Please design the fairing over the steered nose wheel of a drone that cruises at 25 m/s. It moves with the fork and keeps dust off the sliding leg. Heights are from the floor, along the strut's axis, which leans 4° aft toward its top.

The tyre is 84 mm across and 38 wide, with its axle 20 mm behind the axis. Fork and motor lead reach 35 mm to each side. The fork's crown has its top at 95 mm. Its 18 mm wide tail runs back to 75 mm behind the axis and has an M3 thread at 67 mm. On the crown stands a flange, 31 mm across and 6 high, with a 14 mm sliding stem. The fixed strut, 19.05 mm across, ends at 125 mm with the leg out and comes down 24 mm on landing. A slot in its back, 7.1 mm wide and from 137 to 169 mm with the leg out, guides the 7 mm head of a screw that sits in the stem at 140 mm and stands 0.5 mm proud of the strut.

Leave at least 25 mm under the fairing for rough concrete. Only air and handling load it. One per drone, 24 a year.

A thin double-curved shell with a collar and a screw post inside would need a complicated mould; at 24 a year I print it in PA12.

The dome is 90 mm wide, 212 long and 91 high, with a 1.2 mm wall, open below. Its edge lies level, 32.5 mm straight above the floor.

The stem must stay covered while the strut moves. A collar rises from just above the flange. Its 19.45 mm bore reaches up to 127 mm and so laps the extended strut by about 2 mm. On landing the strut slides down inside it. A dish joins the collar to the dome.

A collar that ended at 127 mm would still let dust reach the stem through the slot in the strut's back, up to 169 mm. So it rises to 171 mm. Above 127 mm its bore is 20.05 mm, which gives 0.5 mm of play a side, because so long a print may lean a little. The guide screw goes in through an 8 mm hole in the collar's back at 140 mm. The hole opens onto the slot, so put tape over it once the screw is in.

One M3 screw holds the fairing, through a 10 mm post standing on the fork's tail. A single screw would let it swing, so two cheeks straddle the 18 mm tail with 0.2 mm of play a side. They are only 10 mm long and alone would let it turn 2.2°, which is 2.6 mm at the collar, 67 mm ahead. The collar meets the strut after 0.2 mm and stops it sooner, so centre it on the strut before tightening the screw. The screw's head lies in a 6.4 mm recess.

CAD program (CadQuery, mm):

```python
"""Nose spat. On the strut's axis, from the floor."""

import math
import cadquery as cq

WALL = 1.2
PLAY = 0.2
STEER_Y = 453.5
RAKE = 4
STRUT_D = 19.05
FORK_T = 3.04
FORK_Z = 92
FORK_TAIL = (9, 75)
FORK_TOP = FORK_Z + FORK_T
SPAT_SCREW_Y = 67
SPAT_SCREW_Z = 122
BOSS_D = 31
BOSS_HIGH = 6
STROKE = 24
DISH_Z, SPAT_COLLAR = 111, (0.9, 2)  # a collar in the fairing's dish keeps dirt off the slider: wall, lap of its narrow bore over the strut
SLOT_COVER = (171, 0.5)  # the collar rises past the slot in the strut's back: its top, and its play a side above the lap
GUIDE_Z, GUIDE_HOLE = 140, 8  # the guide screw goes in through the collar's back; the hole is taped over afterwards
NOSE_SPAT, NOSE_SPAT_AT = (45, 106, 91, 2.5), (0, 498, 32.5)  # half width, half length, height, fullness
STEER = cq.Location((0, STEER_Y, 0), (1, 0, 0), -RAKE)


def sin(degrees):
    return math.sin(math.radians(degrees))


def cos(degrees):
    return math.cos(math.radians(degrees))


def boss(y, z, d, length):
    """An upright cylinder that stands at y, z."""
    return cq.Workplane("XY", origin=(0, y, z)).circle(d / 2).extrude(length)


def turned(points):
    """A solid of revolution about z, from (radius, z) corners."""
    return cq.Workplane("XZ").polyline(points).close().revolve(360, (0, 0, 0), (0, 1, 0))


def spat_dome(size, wall=0):
    """Half a full ellipsoid; wall is its depth under the skin."""
    half_w, half_l, high, fullness = size
    sections = []
    for angle in (0, 9, 18, 27, 36, 45, 54, 63, 72, 80, 86):
        reach = (abs(cos(angle)) ** fullness + abs(sin(angle)) ** fullness) ** (-1 / fullness)
        share, z = reach * cos(angle), reach * sin(angle) * (high - wall) - 0.1 * wall
        ring = [cq.Vector((half_w - wall) * share * sin(a), (half_l - 1.2 * wall) * share * cos(a), z) for a in range(0, 360, 30)]
        spline = cq.Edge.makeSpline(ring, periodic=True, parameters=list(range(13)))
        sections.append(cq.Wire.assembleEdges([spline]))
    return cq.Workplane(obj=cq.Solid.makeLoft(sections).moved(level))


level = STEER.inverse * cq.Location(NOSE_SPAT_AT)
r, rim, z, flange_top = STRUT_D / 2 + PLAY, BOSS_D / 2 + PLAY, DISH_Z, FORK_TOP + BOSS_HIGH + PLAY
wide, lap_top, top = STRUT_D / 2 + SLOT_COVER[1], flange_top + STROKE + SPAT_COLLAR[1], SLOT_COVER[0]

dish = turned(
    [(r, z), (rim + WALL, z), (rim + WALL, z + 20), (rim, z + 20), (rim, z + 7), (rim - 1.5, z + 3.5), (r + 2, z + 1.6), (r, z + WALL)]
).intersect(spat_dome(NOSE_SPAT, WALL / 3))

# The bore widens by a taper, on which the strut's foot doesn't catch as it goes in
bore = turned([(0, flange_top), (r, flange_top), (r, lap_top), (wide, lap_top + wide - r), (wide, top + 1), (0, top + 1)])
guide_hole = cq.Workplane("XZ", origin=(0, 0, GUIDE_Z)).circle(GUIDE_HOLE / 2).extrude(-STRUT_D)

# cheeks that straddle the fork's tail
cheeks = (
    cq.Workplane("XY", origin=(0, SPAT_SCREW_Y, FORK_Z - 1))
    .rarray(2 * FORK_TAIL[0] + 2 + PLAY, 1, 2, 1)
    .rect(2 - PLAY, 10)
    .extrude(FORK_T + 4)
)
bridge = cq.Workplane("XY", origin=(0, SPAT_SCREW_Y, FORK_TOP)).rect(2 * FORK_TAIL[0] + 4, 10).extrude(3)

spat = (
    spat_dome(NOSE_SPAT)
    .cut(spat_dome(NOSE_SPAT, WALL))
    .union(boss(SPAT_SCREW_Y, FORK_TOP, 10, SPAT_SCREW_Z - FORK_TOP + 6.5))
    .cut(boss(SPAT_SCREW_Y, FORK_TOP, 3.4, 50))
    .cut(boss(SPAT_SCREW_Y, SPAT_SCREW_Z, 6.4, 10))
    .cut(boss(0, FORK_TOP, 2 * rim, 50))
    .union(dish)
    .union(boss(0, flange_top, 2 * (r + SPAT_COLLAR[0]), STROKE + SPAT_COLLAR[1]))
    .union(boss(0, flange_top + STROKE, 2 * (wide + SPAT_COLLAR[0]), top - flange_top - STROKE))
    .cut(bore)
    .cut(guide_hole)
    .union(cheeks)
    .union(bridge)
    .cut(boss(SPAT_SCREW_Y, FORK_TOP, 3.4, 5))
)

result = spat
```
